The bridge is the fixed strip across the top of a pool robot, between two hinged lids. Datum: robot centre; x along travel, y across, z up from the track line. Sizes in mm.

- Rests on two side walls at z 236. Their sockets, 7.8 across, take 3.5 mm screws from below at x ±28, y ±126.
- Lid edges stand at x ±44.5 (z 236) and ±42 (z 264). The outside continues theirs: z 264.5 at the middle, 259.5 at y ±119, 250.5 at y ±141.
- A 40 wide catch on each lid hooks under an edge at x ±39.8, z 237.2.
- A central pump duct, bore 61.2 at its end, stops at z 256.8. Its grille sits at z 259.5, with 2.9 mm screws at y ±39.
- A cable gland needs a 29 hole at y 68 in a 3 thick seat, top z 262.
- The cable clamp pushes up with 100 N at y 68 ±18.6, z 252.
- Sun and chlorinated water. 30,000 a year.

The strip lies in the sun and carries the cable's pull, so I mould it in ASA as an arched skin 2.5 mm thick. Everything inside stands upright, and one core rising under the arch forms it.

Four bosses drop into the walls' sockets and take their screws from below, so no head shows on top. A 100 N pull at y 68 loads the nearer pair most: 100 × 194 / 252 = 77 N, or 38 N a screw. Two cross ribs, 2.2 mm thick, reach down to z 252 as stops for the clamp. Ribs 2 mm thick run from the screw bosses to cheeks near the middle.

Two long ribs cross the bridge near its edges, and between the cheeks they run down to the bevelled edges that the lid catches hook under. The grille's seat is sunk into the crown, with a boss under each of its screws. The gland gets a flat 3 mm seat, because it couldn't sit flat on the curved skin.

The part in CadQuery (millimetres):

```python
"""Bridge."""

import math
import cadquery as cq

DRAFT = 0.6
SLOPE, STEEP = math.tan(math.radians(DRAFT)), math.tan(math.radians(1))
WALL, SKIN, RIB = 3, 2.5, 1.8
MID, SMALL = 3.5, 2.9  # thread-forming screws
PILOT = {MID: 2.8, SMALL: 2.3}
BOSS = {MID: 7.6, SMALL: 6.4}
FRAME_TOP = 236
BRIDGE_SCREWS = [(x, 126) for x in (-28, 28)]
HOOD_CENTRE, HOOD_FOOT, HOOD_WAIST = 20, (163.2, 125), (160.8, 168)
HOOD = [(0, 244.5, 119, 239.5, 141, 230.5), (8, 246.6, 119, 241.6, 141, 232.5), (16, 252, 121, 246.8, 142, 238),
        (24, 253, 125, 248, 144, 241), (32, 245.5, 130, 241.3, 146, 236.5), (40, 238, 133, 233.6, 147, 228.8),
        (48, 230.5, 134, 225.8, 147, 221), (56, 225, 133, 220, 146, 215), (64, 222, 132, 217, 145, 212), (72, 222, 132, 217, 145, 212)]
BRIDGE_X = 41.5
BRIDGE_FOOT_X = 44
BRIDGE_TOP = 264
OUTLET_D = 62
GRILLE_TOP = 265.5
GRILLE_SEAT = 259.5
GRILLE_SCREWS = [(0, -39), (0, 39)]
CABLE_Y = 68
RELIEF_NECK = 29
RELIEF_Z = 262
CLAMP_Z = 238
CLAMP_H = 14
CLAMP_STOP = 18.6
CATCH_HALF = 20
STRIKER, STRIKER_T = (39.8, 237.2), 2.2  # the edge of the bridge's rib under which the hook lies
DUCT_TOP = GRILLE_SEAT - SKIN


def drafted(w, h, z0, z1, u=0, v=0):
    """A block, w by h at z0, narrowing toward z1 by the draft."""
    inset = 2 * abs(z1 - z0) * SLOPE
    return (
        cq.Workplane("XY", origin=(u, v, z0))
        .rect(w, h)
        .workplane(offset=z1 - z0)
        .rect(w - inset, h - inset)
        .loft(ruled=True)
    )


def peg(d, z0, z1, spot=(0, 0), slope=SLOPE):
    """A boss or core pin, d across at z0, narrowing toward z1."""
    h = abs(z1 - z0)
    return cq.Solid.makeCone(d / 2, d / 2 - h * slope, h, cq.Vector(*spot, z0), cq.Vector(0, 0, z1 - z0))


def rod(d, z0, z1, spot=(0, 0)):
    return cq.Workplane("XY", origin=(*spot, z0)).circle(d / 2).extrude(z1 - z0)


def pilot(screw, mouth, floor, spot=(0, 0)):
    """The cored hole for a thread-forming screw, with its lead-in."""
    lead = math.copysign(0.5, floor - mouth)
    core = cq.Workplane(obj=peg(PILOT[screw] + 0.15, mouth, floor, spot, 0.013))
    return core.union(peg(PILOT[screw] + 1, mouth, mouth + lead, spot, 1))


def hood(grow):
    """The skin that lids and bridge are cut from, moved outward by grow."""
    sections = []
    for angle, crown, y2, r2, y1, r1 in [(-a, *rest) for a, *rest in HOOD[:0:-1]] + HOOD:
        a = math.radians(angle)
        foot, waist, low, high = [
            (y + grow * u, r + grow * v)
            for (y, r), u, v in ((HOOD_FOOT, 1, 0.5), (HOOD_WAIST, 1, 0), ((y1, r1), 0.8, 0.75), ((y2, r2), 0.2, 1))
        ]
        section = (
            cq.Workplane(cq.Plane((0, 0, HOOD_CENTRE), (0, 1, 0), (math.cos(a), 0, -math.sin(a))))
            .moveTo(-foot[0], foot[1])
            .lineTo(*foot)
            .threePointArc(waist, low)
            .lineTo(*high)
            .threePointArc((0, crown + grow), (-high[0], high[1]))
            .lineTo(-low[0], low[1])
            .threePointArc((-waist[0], waist[1]), (-foot[0], foot[1]))
            .close()
        )
        sections.append(section.val())
    return cq.Solid.makeLoft(sections)


def bridge_trim():
    lean = (BRIDGE_FOOT_X - BRIDGE_X) / (BRIDGE_TOP - FRAME_TOP)
    foot, top = (BRIDGE_FOOT_X, FRAME_TOP + 0.1), (BRIDGE_X - 10 * lean, BRIDGE_TOP + 10)
    return (
        cq.Workplane("XZ")
        .polyline([foot, top, (-top[0], top[1]), (-foot[0], foot[1])])
        .close()
        .extrude(190, both=True)
    )


def grille_outline(z, grow):
    """The outlet's ring with an ear at each screw, moved outward by grow."""
    ring, ear, reach = OUTLET_D / 2 + WALL, 5, GRILLE_SCREWS[1][1]
    s = (ring - ear) / reach
    c = math.sqrt(1 - s ** 2)
    ring, ear = ring + grow, ear + grow
    return (
        cq.Workplane("XY", origin=(0, 0, z))
        .moveTo(ring * c, -ring * s)
        .threePointArc((ring, 0), (ring * c, ring * s))
        .lineTo(ear * c, reach + ear * s)
        .threePointArc((0, reach + ear), (-ear * c, reach + ear * s))
        .lineTo(-ring * c, ring * s)
        .threePointArc((-ring, 0), (-ring * c, -ring * s))
        .lineTo(-ear * c, -reach - ear * s)
        .threePointArc((0, -reach - ear), (ear * c, -reach - ear * s))
        .close()
        .val()
    )


def grille_block(z0, z1, grow, slope=SLOPE):
    """The grille's outline at z0, narrowing toward z1."""
    return cq.Solid.makeLoft([grille_outline(z0, grow), grille_outline(z1, grow - abs(z1 - z0) * slope)], True)


screws = [(x, side * y) for x, y in BRIDGE_SCREWS for side in (-1, 1)]
seat = FRAME_TOP - 0.13
(face, foot), cheek = STRIKER, CATCH_HALF + 2
rib = face - STRIKER_T / 2 + (BRIDGE_TOP - foot) * SLOPE

# a rib that runs down between two cheeks to a bevelled edge
bevel = (
    cq.Workplane("XZ")
    .polyline([(face, foot), (face - 3, foot + 3), (face - 3, foot - 1), (face, foot - 1)])
    .close()
    .extrude(cheek, both=True)
)
striker = (
    drafted(STRIKER_T, 250, BRIDGE_TOP, 250, rib)
    .union(drafted(STRIKER_T, 2 * cheek, BRIDGE_TOP, foot, rib))
    .cut(bevel)
)
for side in (-1, 1):
    striker = striker.union(drafted(11, STRIKER_T, BRIDGE_TOP, foot + 3, rib - 5.5, side * (cheek - 1.2)))

inside = striker.union(striker.rotate((0, 0, 0), (0, 0, 1), 180))
for spot in screws:
    inside = inside.union(peg(BOSS[MID], seat, BRIDGE_TOP, spot, -SLOPE))
# ribs that carry the cable's pull to the screws, and two stops for its clamp
for x, y in screws:
    inside = inside.union(
        drafted(RIB + 0.2, abs(y) - cheek + 2, BRIDGE_TOP, 250, x, (y + math.copysign(cheek - 2, y)) / 2)
    )
for side in (-1, 1):
    inside = inside.union(
        drafted(2 * BRIDGE_SCREWS[1][0], RIB + 0.4, BRIDGE_TOP, CLAMP_Z + CLAMP_H, 0, CABLE_Y + side * CLAMP_STOP)
    )
inside = inside.union(grille_block(BRIDGE_TOP, DUCT_TOP, 2.2))
for spot in GRILLE_SCREWS:
    inside = inside.union(peg(BOSS[SMALL], DUCT_TOP, GRILLE_SEAT - 10, spot))
inside = inside.intersect(hood(-SKIN / 2))

bridge = cq.Workplane(obj=hood(0)).intersect(bridge_trim()).cut(hood(-SKIN)).union(inside)
for spot in screws:
    bridge = bridge.cut(pilot(MID, seat, seat + 17, spot))
# outlet, with a sunk seat for the impeller cover
bridge = bridge.cut(grille_block(GRILLE_SEAT, GRILLE_TOP + 1, 0.2, -STEEP)).cut(rod(OUTLET_D, DUCT_TOP, GRILLE_SEAT))
for spot in GRILLE_SCREWS:
    bridge = bridge.cut(pilot(SMALL, GRILLE_SEAT, GRILLE_SEAT - 8.2, spot))
# flat seat for the strain relief; its hole passes the cable's plug
bridge = (
    bridge.union(peg(RELIEF_NECK + 9, RELIEF_Z - 3, RELIEF_Z, (0, CABLE_Y)))
    .cut(peg(RELIEF_NECK + 5, RELIEF_Z, RELIEF_Z + 3, (0, CABLE_Y), -0.3))
    .cut(rod(RELIEF_NECK, RELIEF_Z - 4, RELIEF_Z, (0, CABLE_Y)))
)

result = bridge
```
